When a robot joint's brake coil is energised, a plate must be drawn 0.15 mm to the magnet's face and release a friction ring. That ring, 36 to 48.4 mm in diameter, lies 1.35 mm from the magnet's face, whose poles span diameters 30 to 37 and 48 to 57.5, in a 58 mm housing. Four springs, 3.2 mm across, push the plate with 85 N in all, on a 52.8 mm circle from 45°; three fixed 3.8 mm posts on the same circle from 90° must keep it from turning against 0.8 Nm. A 27 mm hub spins through its centre. The plant needs 1,500 a year.

The room less the travel gives 1.35 − 0.15 = 1.2 mm of thickness. The plate has to carry flux and lie flat, so I laser cut it from DC01 sheet and grind both faces, because any error in thickness changes the gap. Nickel plating follows.

The outside is 57.5, level with the outer pole. The 33 mm bore covers 2 mm of the inner pole's width and leaves 3 mm round the spinning hub.

Three slots, 4.15 wide, slide along the posts with 0.35 of play. They run out through the rim, since closed holes would leave a strip of only 0.28 mm there. The torque puts 0.8/0.0264/3 = 10 N on each post.

The part in OpenSCAD (millimetres):

```openscad
// Armature.

$fn = 180;

brake_plate_t = 1.2;
brake_plate_d = 57.5;
armature_bore = 33;
laser_play = 0.35;
brake_r = 26.4;
brake_screw_angles = [90, 210, 330];
brake_spacer_d = 3.8;

eps = 0.01;


// A slot along x, with so much between the centres of its ends.
module slot(between, d) {
    hull()
        for (x = [-between / 2, between / 2])
            translate([x, 0])
                circle(d = d);
}


module armature() {
    difference() {
        cylinder(d = brake_plate_d, h = brake_plate_t);

        translate([0, 0, -eps])
            linear_extrude(brake_plate_t + 2 * eps) {
                circle(d = armature_bore);
                for (a = brake_screw_angles)
                    rotate(a)
                        translate([brake_r + 2, 0])
                            slot(4, brake_spacer_d + laser_play);
            }
    }
}

armature();
```
